A small torsion spring closes a lid, and its coil must stay centred on the hinge pin, or its foot may slip out of the pit that hooks it. Please design the piece that fills the space between pin and coil.

The pin is 3.0 mm where it is gripped, but may swell to 3.35 mm between its supports. The coil's bore is 7.0 mm at its tightest, with the lid wide open, and the coil is about 11.5 mm long. Both sit between two lid lugs whose inner faces are 11.7 mm apart. In that position the coil presses sideways with about 32 N.

The piece slides into the coil before the pin is driven through from one end. Expect road spray and −40 to +85 °C. We need 200,000 a year.

This is a plain tube, so the work lies in its clearances. The bore is 3.6 mm at its narrow end, which clears a pin that has kept its free 3.35 mm. The outside is 6.6 mm at most, 0.2 mm a side inside the coil when that is wound tightest. At 11 mm long it supports nearly the whole coil and leaves 0.7 mm between the lugs.

PA6-GF30 doesn't rust and carries the load easily: 32 N over 6.6 × 11 mm is less than 0.5 MPa. It is injection moulded in two halves, parted at the wider end.

Bore and outside are both drafted by 0.6° and widen toward the same end, as the tool needs. The wall therefore stays an even 1.4 mm, and the pin enters at the end with the wider bore.

The model, in CadQuery:

```python
"""Spring arbor."""

from math import radians, tan
import cadquery as cq

DRAFT = 0.6
PIN_FREE_D = 3.35
LUG_HOLE_D = PIN_FREE_D + 0.25
ARBOR_D, ARBOR_L = 6.6, 11  # centres the coil, so that its foot stays hooked


def lean(length):
    """What a drafted wall gains over this length."""
    return abs(length) * tan(radians(DRAFT))


outer, inner = ARBOR_D / 2, LUG_HOLE_D / 2
arbor = (
    cq.Workplane("XZ")
    .polyline([(inner + lean(ARBOR_L), 0), (outer, 0), (outer - lean(ARBOR_L), ARBOR_L), (inner, ARBOR_L)])
    .close()
    .revolve(360, (0, 0, 0), (0, 1, 0))
)

result = arbor
```
